Needed: the shaft of a toy screwdriver, 10,000 a year. From the handle's lower end as zero:

- upward, the handle has a blind bore, 11.1 mm across and 30 mm deep, in which the shaft is glued;
- downward, the shaft's free end turns wooden bolts by a straight slot, 3 mm wide and 3 mm deep, that runs right across a 25 mm hexagon head.

The screwdriver is stored hanging in a shelf, with the handle's lower end practically level with the shelf's upper face. The worktop is 77 mm below that face, and the shaft must not touch it.

The bolts run loosely, so the child's twist is about 0.2 N m; final tightening is done with another tool. The tip must be blunt enough for a three-year-old.

An 11 mm beech dowel fits the bore with 0.1 mm for glue and needs no turning. Cut to 97 mm, it has 30 mm in the handle and 67 mm outside, so it hangs about 10 mm clear of the worktop.

Two milled flats taper the last 30 mm from the full 11 mm down to a tip 2.2 mm thick and 11 mm wide. The tip enters the 3 mm slot easily and wedges about 2.7 mm down, just before it reaches the bottom, so it doesn't rattle. A long taper also keeps the grain running into the tip.

The end of the tip is rounded all round to a radius of 0.5 mm, because left square it would be too sharp for a three-year-old. The rounding reaches only 0.5 mm up from the end, so the tip still wedges at the same depth. The flats' long edges, which are blunter than a right angle, are broken with sandpaper.

The weakest place is at the slot's mouth, where the section is 11 x 3 mm. At 0.2 N m the shear stress there is about 7 MPa, roughly half of what beech bears along the grain. That is enough for spinning bolts in, but not for forcing them.

CAD program (OpenSCAD, mm):

```openscad
// Driver shaft; z runs down from the handle's lower end to the tip.

$fn = 96;

DRIVER_SHAFT_D = 11;
DRIVER_OUT = 67;
DRIVER_TIP = 2.2;
DRIVER_FLATS = 30;
DRIVER_IN = 30;
TIP_ROUND = 0.5;  // blunts the tip for a three-year-old

r = DRIVER_SHAFT_D / 2;
eps = 0.1;

// points of a tip rounding about centre c, from angle a to angle b
function tip_arc(c, a, b, n = $fn / 4) = [
    for (i = [0 : n])
        let (t = a * (1 - i / n) + b * i / n)
        c + TIP_ROUND * [cos(t), sin(t)]
];

// everything outside one flat, with the rounded tip edge drawn into it
module flat() {
    slope = atan((r - DRIVER_TIP / 2) / DRIVER_FLATS);
    round_y = DRIVER_TIP / 2 - TIP_ROUND * (1 - sin(slope)) / cos(slope);

    rotate([90, 0, 90])
        linear_extrude(2 * (r + eps), center = true)
            polygon(concat(
                tip_arc([round_y, DRIVER_OUT - TIP_ROUND], slope, 90),
                [
                    [round_y, DRIVER_OUT + eps],
                    [r + eps, DRIVER_OUT + eps],
                    [r + eps, DRIVER_OUT - DRIVER_FLATS - eps / tan(slope)]
                ]
            ));
}

module shaft() {
    difference() {
        rotate_extrude()
            polygon(concat(
                [[0, -DRIVER_IN], [r, -DRIVER_IN]],
                tip_arc([r - TIP_ROUND, DRIVER_OUT - TIP_ROUND], 0, 90),
                [[0, DRIVER_OUT]]
            ));
        flat();
        mirror([0, 1, 0]) flat();
    }
}

shaft();
```
